Design the back of a six-pole control plug, 20,000 a year. Datum: middle of the plug's front face, X right, Y up, Z outwards, mm.

Body: PA6, 16 x 44.8, open at Z -16; ways 7 apart along Y, slots 1.3 wide between them.

Blades 2.8 x 0.8 at X 6.3, tips Z -25, with 3.6 wide heads in front of Z -16.

Springs stand on Z -16 at X -6.5, bend over at Z -3 and slope down to the blades, 3.5 wide there. The standing leg must flex. A pusher, 5.5 wide, meets the slope at X 1.2, Z -7.4 and may travel 2.

Socket header: face Z -17.5, key opening 2.6 x 4.8 at (-4, 10). A sister plug's is at (-4, -10); swapping must be impossible.

Housing: wall 2.2 thick behind Z 0, notched to X 12.3 at both plug ends. A screwdriver lifts the wired plug out.

Swapping is stopped by a key at (-4, 10). It reaches Z -25.5, 0.5 mm beyond the blades, so in the wrong place it meets the header's face before any blade enters.

The 1.5 mm plate has six slots, 3 mm long. The blades pass, but their 3.6 mm heads do not, so the plate draws the blades out of their sockets when the plug is lifted.

Inside, a post at each way stands in the spring's bend and keeps it upright, with 0.6 mm left for the leg to flex. Two stops beside the narrow part of the spring catch the pusher after 2 mm, before the spring is overbent. Their inner faces stand 2 mm off the middle of each way, which leaves the spring 0.3 mm a side. At 1.8 mm it would have only 0.1 mm, less than its side play of 0.13 mm in the body, so it could land on a stop and block the pusher early. The stops are 0.9 mm wide, and the pusher overlaps each by about 0.7 mm. Low baffles fit the body's slots and lengthen the surface path between blades.

Two latches hold the plug in the housing. Each is 14.2 mm long and 1.6 mm thick and bends 0.8 mm: 3 x 1.6 x 0.8 / (2 x 14.2²) = 1 % strain. Their barbs are ramped, so a screwdriver can lift them free.

Glass-filled PA6 is stiff enough for this and welds to the PA6 body. The part is injection moulded.

The model, in build123d:

```python
"""Plug back."""

from math import cos, radians, tan
from build123d import *

DRAFT = 0.5
PLAY = 0.2
WAY_PITCH = 7
WAYS = [WAY_PITCH * (2.5 - i) for i in range(6)]
PLUG_SIDES, PLUG_L, LATCH_X, LATCH_W = (-8, 8), 44.8, 12.2, 1.6
PLUG_DEPTH = 16
PLUG_BACK = 1.5
BLADE_X = 5.9
BLADE_T = 0.8
BLADE_W = 2.8
BLADE_TIP = 25
LEAF_T = 0.5
LEAF_R = 2.2
LEAF_ANGLE = 45
LEAF_AT = (-4, -6)
LEAF_TIP = 3.5
NOSE_X = 1.2
PUSH = 2
LATCH_TOP = -1.8
LATCH_RAMP = 1
BAFFLE_X = 3
BAFFLE_DEPTH = 6
KEY_X = -4
KEYS = (10, -10)
SOCKET_X = BLADE_X + BLADE_T / 2
CUT = Mode.SUBTRACT


def span(size, middle=0):
    return middle - size / 2, middle + size / 2


def pad(x, y, z, r=0, draft=DRAFT, on=Plane.XY, mode=Mode.ADD):
    """A rectangle drawn at z[0] and extruded to z[1], narrowing by the draft."""
    with BuildPart(mode=Mode.PRIVATE) as feature:
        with BuildSketch() as sketch:
            Rectangle(x[1] - x[0], y[1] - y[0])
            if r:
                fillet(sketch.vertices(), r)
        extrude(amount=abs(z[1] - z[0]), taper=draft)
    add(on.location * Location((sum(x) / 2, sum(y) / 2, z[0]), (180 * (z[1] < z[0]), 0, 0)) * feature.part, mode=mode)


def block(x, y, z, r=0, on=Plane.XY, mode=Mode.ADD):
    pad(x, y, z, r, 0, on, mode)


def prism(corners, on, limits, mode=Mode.ADD):
    """An outline of corners (u, v) or (u, v, radius), extruded between two offsets of a plane."""
    with BuildPart(mode=Mode.PRIVATE) as feature:
        with BuildSketch(on.offset(limits[0])) as sketch:
            Polygon(*[c[:2] for c in corners], align=None)
            for u, v, radius in (c for c in corners if len(c) == 3):
                fillet(sketch.vertices().sort_by_distance((u, v))[0], radius)
        extrude(amount=limits[1] - limits[0], dir=on.z_dir)
    add(feature.part, mode=mode)


def barb(face, root, tip, ramp=0):
    """Outline of a snap's barb on the face of an arm that runs from root to tip. With a ramp it lets go at a pull."""
    run, crest = root - tip, tip - ramp
    return [(face - 0.5, tip), (face + 0.9, crest), (face + 0.9, crest + 0.06 * run), (face + 0.1, tip + 0.4 * run), (face, root), (face - 0.5, root)]


def leaf_z(x, radius=LEAF_R + LEAF_T):
    """Height at x of the clamp spring's sloping leg: its upper face, or with LEAF_R its lower one."""
    return LEAF_AT[1] + radius / cos(radians(LEAF_ANGLE)) - (x - LEAF_AT[0]) * tan(radians(LEAF_ANGLE))


plug = 0

top, back = -PLUG_DEPTH, -PLUG_DEPTH - PLUG_BACK
with BuildPart() as lid:
    block(PLUG_SIDES, span(PLUG_L), (back, top))
    pad(span(1.8, KEY_X), span(4, KEYS[plug]), (back, -BLADE_TIP - 0.5), draft=2)  # coding key, longer than the blades
    with Locations(*[(0, y) for y in WAYS]):
        block(span(BLADE_T + PLAY, SOCKET_X), span(BLADE_W + PLAY), (back, top), mode=CUT)
        pad(span(2.4, LEAF_AT[0] - 0.4), span(LEAF_TIP), (top, LEAF_AT[1] + 0.5))  # keeps the spring upright and leaves its standing leg room to flex
        with GridLocations(0, LEAF_TIP + 1.4, 1, 2):  # stops under the pusher's nose, clear of the spring's side play
            pad((0.6, 1.8), span(0.9), (top, leaf_z(NOSE_X) - PUSH))
    with GridLocations(0, WAY_PITCH, 1, 5):  # baffles lengthen the creepage between the blades
        pad((BAFFLE_X, PLUG_SIDES[1]), span(1), (top, top + BAFFLE_DEPTH / 2))
    with GridLocations(0, PLUG_L - LATCH_W, 1, 2):  # ramped latches behind the housing's wall
        block((0, LATCH_X), span(LATCH_W), (back, top))
        pad((LATCH_X - LATCH_W, LATCH_X), span(LATCH_W), (top, LATCH_TOP))
        prism(barb(LATCH_X, top, LATCH_TOP, LATCH_RAMP), Plane.XZ, span(LATCH_W - 0.4))

result = lid.part
```
